Please close the top edge of a vehicle's nose, between its upright cover and the load deck. Heights are below the deck's surface; y is forward from the drive axle.

The body outline is 500 mm wide with its front at y 370. The front corners are cut 95 x 95 and blended at R80. Your part follows it from y 195.5 on one side round to the other. The cover is 2 mm aluminium, flush with the outline, and its top edge lies 8 mm down; it will be welded to your part. The 4 mm deck ends 18 mm inside the outline and should meet your part flush, with a 1 mm gap. Two fixing tabs are welded on at y 212, their undersides 15 mm down.

People lean on this edge: take 300 N on 50 mm of its inner side. No sharp edges outside. 200 a year.

The section is the same all the way round, so an extruded profile bent to the outline suits it. 6063 is bent soft and then aged to T6.

The profile is 17 mm wide, which leaves the 1 mm gap to the deck, and its top is 4 mm thick like the deck. The outer edge is rounded at 8 mm and ends where the cover begins. Behind the cover a 4 mm lip runs down to 15 mm, so the cover laps it by 7 mm and is located for welding. The tabs butt against the lip's inner face, flush with its lower edge. Their designer is asked to shorten them by 1 mm, from 31 to 30 mm, to suit the 4 mm lip.

Four bends of 45° follow the corners, with a middle radius of 71.5 mm.

Leaning loads the top as a shelf 11 mm deep from the lip: 300 N x 11 mm over 133 mm³ is 25 MPa. The lip, which presses on the cover below the weld, takes 300 N x 16 mm over 133 mm³, or 36 MPa. Welding the cover on softens the T6 beside the seam, where it yields at about 55 to 65 MPa. Shelf and lip both stand that. A 3 mm lip would have nothing in hand: 300 N x 16 mm over 75 mm³ is 64 MPa. The model below leaves out the tabs. An inner fillet of 3 mm joins the shelf and lip.

The part in FreeCAD (millimetres):

```python
"""Nose rim."""

from math import cos, radians, sin, tan
import FreeCAD as App
import Part
from FreeCAD import Vector

WIDTH, LENGTH = 500, 740
CORNER_R, NOSE_CHAMFER = 80, 95
SEAM_Y, SEAM = 195, 1
SKIN = 2
RIM_W = 17
RIM_R, RIM_WALL, RIM_LIP, RIM_FILLET = 8, 4, 7, 3
DECK_T = 4
SIDE, END = WIDTH / 2, LENGTH / 2
NOSE_SPAN = (SEAM_Y + SEAM / 2, LENGTH)


def rim_section():
    """The rim's extrusion, outer face at x = RIM_W / 2, top at z = 0; its lip lies behind the skin, and its top is as thick as the deck."""
    x, lip_in = RIM_W / 2, RIM_W / 2 - SKIN - RIM_WALL
    c, s = cos(radians(45)), sin(radians(45))
    top = Part.makePolygon([
        Vector(x - RIM_R, 0, 0),
        Vector(-x, 0, 0),
        Vector(-x, 0, -DECK_T),
        Vector(lip_in - RIM_FILLET, 0, -DECK_T),
    ])
    fillet = Part.Arc(
        Vector(lip_in - RIM_FILLET, 0, -DECK_T),
        Vector(lip_in - RIM_FILLET + RIM_FILLET * c, 0, -DECK_T - RIM_FILLET + RIM_FILLET * s),
        Vector(lip_in, 0, -DECK_T - RIM_FILLET),
    ).toShape()
    lip = Part.makePolygon([
        Vector(lip_in, 0, -DECK_T - RIM_FILLET),
        Vector(lip_in, 0, -RIM_R - RIM_LIP),
        Vector(x - SKIN, 0, -RIM_R - RIM_LIP),
        Vector(x - SKIN, 0, -RIM_R),
        Vector(x, 0, -RIM_R),
    ])
    outer = Part.Arc(
        Vector(x, 0, -RIM_R),
        Vector(x - RIM_R + RIM_R * c, 0, -RIM_R + RIM_R * s),
        Vector(x - RIM_R, 0, 0),
    ).toShape()
    return Part.Wire(top.Edges + [fillet] + lip.Edges + [outer])


def rim_corners():
    """The rim's middle line, from its end on the right."""
    x, y, cut = SIDE - RIM_W / 2, END - RIM_W / 2, NOSE_CHAMFER - RIM_W / 2 * (1 - tan(radians(22.5)))
    right = [(x, NOSE_SPAN[0]), (x, y - cut), (x - cut, y)]
    return [Vector(a, b, 0) for a, b in right + [(-a, b) for a, b in reversed(right)]]


def rounded_path(points, radius):
    """A wire through the points, with its 45 degree bends rounded."""
    half = radians(22.5)
    edges, start = [], points[0]
    for before, corner, after in zip(points, points[1:], points[2:]):
        back = (before - corner).normalize()
        ahead = (after - corner).normalize()
        inward = (back + ahead).normalize()
        a = corner + back * (radius * tan(half))
        b = corner + ahead * (radius * tan(half))
        mid = corner + inward * (radius / cos(half) - radius)
        edges += [Part.LineSegment(start, a).toShape(), Part.Arc(a, mid, b).toShape()]
        start = b
    edges.append(Part.LineSegment(start, points[-1]).toShape())
    return Part.Wire(edges)


corners = rim_corners()
middle = rounded_path(corners, CORNER_R - RIM_W / 2)
section = rim_section().translated(corners[0])
bent = middle.makePipeShell([section], True, False)

result = bent.removeSplitter()
Part.show(result)
```
